Two wheels of a pool robot have empty room behind their cover discs. Filling it with something buoyant helps the robot weigh almost nothing under water.

- Lift wanted: at least 2.2 N in each wheel.
- Room: between the wheel's web and the disc, 19.4 mm apart; hub radius 10 mm, rim inside radius 71 mm.
- On the web stand six radial ribs, 2.4 mm thick and 12 mm high, 60° apart, the first at 8°.
- Screw posts up to 11.6 mm thick cross the room at radius 31 mm: −30°, 90°, 210°.
- Hook sockets, each within a circle of 13.2 mm, reach in from the disc at radius 48 mm: −12°, 108°, 228°.
- It turns with the wheel at 22 rpm, and must not soak up water or shrink at 0.5 bar.
- Fitted from outside before the disc. 60,000 a year.

Lift comes from volume, so I fill the room and cut away only what the wheel needs. The result is a ring 19.2 mm thick, 141 mm across, with a 24 mm bore. That leaves 0.2 mm between web and disc, so the disc traps it without being pushed off.

Three grooves straight across, 3.6 mm wide and 12.6 mm deep, swallow all six ribs and make the ring turn with the wheel. Three 13 mm holes pass the screw posts and three of 15.4 mm the hook sockets.

About 0.25 litre of foam remains, which lifts 2.5 N less its own small weight.

Rigid closed-cell foam neither soaks nor gives much at 0.5 bar. It is moulded to shape in a shut two-plate mould, with 1.5° of draft, so no cutting is needed and the skin stays whole.

CAD program (FreeCAD, mm):

```python
"""Wheel float. Lies between a front wheel's web and its disc, with grooves for the ribs and holes for bosses and hooks.
z runs outward along the wheel's axis from the robot's centre plane: the web's face lies at z = 171, the disc's back at 190.4.
Angles count anticlockwise, seen from outside."""

import math
import FreeCAD as App
import Part
from FreeCAD import Vector

UP = Vector(0, 0, 1)
SPOKES = range(8, 368, 60)
DISC_SCREWS = (31, -30)
CAP_HOOKS = (48, -12)


def polar(r, angle):
    return r * math.cos(math.radians(angle)), r * math.sin(math.radians(angle))


WHEEL_FOAM_R = (12, 70.5)
WHEEL_FOAM_X = (171, 190.2)


def lean(length, draft):
    return length * math.tan(math.radians(draft))


def rod(at, way, d, length, draft):
    """A round pin from at along way; with draft it narrows toward its end."""
    return Part.makeCone(d / 2, d / 2 - lean(length, draft), length, at, way)


def groove(length, width, start, end, draft):
    """A bar along x, centred on the axis; its sides narrow toward the second level."""
    low, high = width / 2, width / 2 - lean(end - start, draft)
    outline = [(-low, start), (low, start), (high, end), (-high, end), (-low, start)]
    face = Part.Face(Part.makePolygon([Vector(-length / 2, y, z) for y, z in outline]))
    return face.extrude(Vector(length, 0, 0))


def thirds(r, angle=0):
    return [polar(r, angle + 120 * k) for k in range(3)]


(bore, rim), (web, disc) = WHEEL_FOAM_R, WHEEL_FOAM_X
taper = lean(disc - web, 1.5)
block = Part.makeCone(rim - taper, rim, disc - web, Vector(0, 0, web))
block = block.cut(Part.makeCone(bore + taper, bore, disc - web, Vector(0, 0, web)))
for angle in SPOKES[:3]:
    block = block.cut(groove(2 * rim + 4, 3.6, web, web + 12.6, 1.5).rotated(Vector(0, 0, 0), UP, angle))
block = block.cut([rod(Vector(*at, web), UP, 13, disc - web, 1.5) for at in thirds(*DISC_SCREWS)]
                  + [rod(Vector(*at, web), UP, 15.4, disc - web, 1.5) for at in thirds(*CAP_HOOKS)])

result = block.removeSplitter()
Part.show(result)
```
